- Carries the front right motor of a quadcopter. Datum: motor axis, +x outward along the arm, +y forward, mm.
- Motor on top, up to 38 across: M3 on 16 to 19 circles, 7 free for its shaft. Its M3 × 6 screws come from below and may enter it by 4.
- Two floor plates clamp the inner end, with M3 screws at (-178.7, 3.3) and (-186.3, -5.6).
- Board screws, M3, pass at (-196.9, -2.4) and (-204.1, -4.2).
- A flat bar lies on top, M3 at (-70.7, -6.5) and (-75.1, -12.6).
- Neighbouring arms start at two upright planes through (-217.9, -7.6), at +59 and -31 degrees to x. Stay between them, and leave 6 round that point for wires.
- Thrust: 40 N up. Mass: 45 g at most.
- In a crash the outer end should hit before the motor.
- 3,000 a year; metal plate shop, no moulds.

Stiffness wants depth, but a solid 6 mm arm would weigh about 60 g. I keep the 6 mm and mill pockets from below, under a 1 mm skin, which brings it to about 40 g. Ribs slanted at 45 degrees stiffen the open section against twisting. The metal stays solid under the bar's screws.

The arm widens from 11.8 mm at the neck toward the root. Plain bending peaks about 140 mm from the motor: 5.6 N m over 50 mm³ is 110 MPa. 7075-T6 yields near 500, which leaves a reserve for crashes.

The motor pad is recessed to 2.5 mm, so the M3 × 6 screws enter the motor by 3.5. Four slots cover both bolt circles. The tip reaches 24 mm from the axis, 5 beyond the motor's rim.

A small lug takes the bar's inner screw, which falls outside the arm's flank. Holes, pockets and outline are all cut from one side, in one set-up.

The model, in CadQuery:

```python
"""Front arm. The solid has its origin on the motor axis, at the underside.

FRONT_POST, FRONT_BOLT and BAR_MIDDLE are places in the frame's axes: from the middle of the flight stack, +x right, +y to the nose. local() turns them into the arm's own.
"""

import math
import cadquery as cq

ARM_T = 6
M3_CLEAR = 3.2
BIG_PATTERN, SMALL_PATTERN = 30.5, 20  # standard squares of flight controllers and video transmitters
REACH = 218  # stack to motor: 254 mm propellers pass each other by 8 mm
FRONT_BEARING = 33
FRONT_SWEEP = 31
FRONT_POST = (28, 29.5)
FRONT_BOLT = (26, 18)
BAR_MIDDLE, BAR_TOE = (119, -8), 4.4  # the bars close in toward the tail
MOTOR_CIRCLES = (16, 19)  # standard M3 bolt circles of 22 to 31 mm outrunners
SHAFT_HOLE = 7  # the standard 19 mm motor seat leaves 7 to 8 free for the shaft's end and its clip
PAD_LOBE_R, PAD_WAIST, PAD_WAIST_R = 4.3, 9.5, 8
TIP, TIP_R = 24, 4.5
TIP_WINDOW = [(11.3, 0, 1.3), (15.3, -3, 1.3), (19, 0, 2.2), (15.3, 3, 1.3)]
NECK_AT, NECK_W, NECK_R = -22.5, 11.8, 20
LUG_R, LUG_OUTER_R, LUG_INNER_R = 4, 5, 1.5  # lug under the side bar, and the hollows beside it
FRONT_LUG_W = 12.8
FRONT_FLARE = (-128, -357.2, -350)  # the inner flank of a front arm sweeps out to its root on this circle
ROOT_AT = -189
FRONT_ROOT_W = 19.4
ROOT_OPENING = 10  # the front roots leave this triangle open under the stack, for wires
ROOT_PLAY = 0.3  # between neighbouring roots, each of which may be routed 0.1 proud
ROOT_HEEL, ROOT_CORNER_R = 14, 1
SKIN, POCKET_R = 1, 1.7  # over the pockets; in their corners
RIB, RIB_SLANT = 1, 45  # a zigzag of ribs keeps the open section stiff against twisting
OUTER_POCKETS, OUTER_POCKET_W = (-67, -11, 4), 9.6  # from x, to x, how many; the arm stays solid under the bar's screws
INNER_POCKETS = (-168, -77, 5)
FRONT_POCKET_W = 8.8
ROOT_POCKET, ROOT_POCKET_AT = (21, 5.4), (-194.5, 5.3)
PAD_T, PAD_RIM = 2.5, 1.2  # under the motor: the recess takes the heads of its M3x6 screws
BAR_OUTER, BAR_INNER = 85, 77.5  # bolts, from the middle


def polar(length, angle, start=(0, 0)):
    return (start[0] + length * math.cos(math.radians(angle)), start[1] + length * math.sin(math.radians(angle)))


def on_bar(along):
    return polar(along, 90 - BAR_TOE, BAR_MIDDLE)


FRONT_MOTOR = polar(REACH, FRONT_BEARING)


def outline(circles):
    """The face inside a run of circles (x, y, r) and their tangents, anticlockwise; a negative r is a hollow."""
    headings = []
    for (x0, y0, r0), (x1, y1, r1) in zip(circles, circles[1:] + circles[:1]):
        headings.append(math.degrees(math.atan2(y1 - y0, x1 - x0) + math.asin((r0 - r1) / math.hypot(x1 - x0, y1 - y0))))
    face = cq.Workplane("XY")
    for k, (x, y, r) in enumerate(circles):
        arrive, leave = headings[k - 1], headings[k]
        turn = (leave - arrive) % 360 - (360 if r < 0 else 0)
        start, middle, end = [polar(r, arrive - 90 + turn * part, (x, y)) for part in (0, 0.5, 1)]
        face = face.lineTo(*start) if k else face.moveTo(*start)
        face = face.threePointArc(middle, end)
    return face.close()


def pocket_row(start, end, count, width):
    """Pockets along x, parted by ribs that lean each way in turn."""
    lean, half_rib = width / 2 / math.tan(math.radians(RIB_SLANT)), RIB / 2 / math.sin(math.radians(RIB_SLANT))
    ribs = [(start + k * (end - start) / count, lean * (-1) ** k, half_rib) for k in range(1, count)]
    walls = [(start, 0, 0), *ribs, (end, 0, 0)]
    row = cq.Workplane("XY")
    for (x0, lean0, gap0), (x1, lean1, gap1) in zip(walls, walls[1:]):
        row = row.polyline([(x0 + gap0 - lean0, -width / 2), (x1 - gap1 - lean1, -width / 2), (x1 - gap1 + lean1, width / 2), (x0 + gap0 + lean0, width / 2)]).close()
    return row.extrude(ARM_T - SKIN).edges("|Z").fillet(POCKET_R)


motor = FRONT_MOTOR
sweep = FRONT_SWEEP
post = FRONT_POST
bolt = FRONT_BOLT
lug_w = FRONT_LUG_W
root_w = FRONT_ROOT_W
pocket_w = FRONT_POCKET_W
flare = [FRONT_FLARE]

hand = math.copysign(1, sweep)


def local(x, y):
    u, v = polar(math.dist((x, y), motor), math.degrees(math.atan2(y - motor[1], x - motor[0])) - sweep)
    return (u, hand * v)


# motor pad
lobe = polar(MOTOR_CIRCLES[1] / 2, 45)[0]
pad = [(lobe, lobe, PAD_LOBE_R), (0, PAD_WAIST + PAD_WAIST_R, -PAD_WAIST_R), (-lobe, lobe, PAD_LOBE_R), (NECK_AT, NECK_W / 2 + NECK_R, -NECK_R)]
# root: in the frame's axes it faces the left front arm along x = 0 and the rear arm along y = 0; two screws clamp it, and it has a hole for a stack screw of either square
butt, opening = ROOT_PLAY / 2 + ROOT_CORNER_R, ROOT_OPENING + ROOT_CORNER_R / 2
edge = polar(root_w / 2 - ROOT_CORNER_R, sweep + 90 * hand, polar(ROOT_AT, sweep, motor))
shoulder = hand * (edge[1] - (edge[0] - butt) * math.tan(math.radians(sweep)))
toe = [(butt, opening), (opening, butt)] if hand > 0 else [(butt, butt)]
root = [(*local(x, hand * y), ROOT_CORNER_R) for x, y in [(butt, shoulder), *toe, (ROOT_HEEL - ROOT_CORNER_R, butt)]]
# lug: its outer edge follows the side bar
outer_bolt, inner_bolt = (local(*on_bar(hand * along)) for along in (BAR_OUTER, BAR_INNER))
slant = math.atan2(outer_bolt[1] - inner_bolt[1], outer_bolt[0] - inner_bolt[0])
outer_y, inner_y = (-lug_w / 2 - r for r in (LUG_OUTER_R, LUG_INNER_R))
outer_x = inner_bolt[0] + (LUG_R + LUG_OUTER_R) / math.sin(slant) + (outer_y - inner_bolt[1]) / math.tan(slant)
inner_x = inner_bolt[0] - LUG_R - LUG_INNER_R
lug = [(inner_x, inner_y, -LUG_INNER_R), (*inner_bolt, LUG_R), (outer_x, outer_y, -LUG_OUTER_R)]

circles = [(TIP - TIP_R, 0, TIP_R), *pad, *root, *flare, *lug, *[(x, -y, r) for x, y, r in reversed(pad)]]
bolts = [local(*post), local(*bolt), outer_bolt, inner_bolt, *[local(size / 2, hand * size / 2) for size in (BIG_PATTERN, SMALL_PATTERN)]]
recess = []
for angle in range(0, 360, 90):
    recess += [(*polar(PAD_WAIST + PAD_WAIST_R, angle), -PAD_WAIST_R - PAD_RIM), (*polar(MOTOR_CIRCLES[1] / 2, angle + 45), PAD_LOBE_R - PAD_RIM)]

part = (
    outline(circles if hand > 0 else [(x, -y, r) for x, y, r in reversed(circles)])
    .extrude(ARM_T)
    .cut(outline(TIP_WINDOW).extrude(ARM_T))
    .polarArray(sum(MOTOR_CIRCLES) / 4, 45, 360, 4)
    .slot2D((MOTOR_CIRCLES[1] - MOTOR_CIRCLES[0]) / 2 + M3_CLEAR, M3_CLEAR)
    .cutBlind(ARM_T)
    .pushPoints([(0, 0)])
    .circle(SHAFT_HOLE / 2)
    .cutBlind(ARM_T)
    .pushPoints([(x, hand * y) for x, y in bolts])
    .circle(M3_CLEAR / 2)
    .cutBlind(ARM_T)
)
# underside
root_pocket = (
    cq.Workplane("XY")
    .center(ROOT_POCKET_AT[0], hand * ROOT_POCKET_AT[1])
    .rect(*ROOT_POCKET)
    .extrude(ARM_T - SKIN)
    .edges("|Z")
    .fillet(POCKET_R)
)
part = (
    part.cut(pocket_row(*OUTER_POCKETS, OUTER_POCKET_W))
    .cut(pocket_row(*INNER_POCKETS, pocket_w))
    .cut(root_pocket)
    .cut(outline(recess).extrude(ARM_T - PAD_T))
)

result = part
```
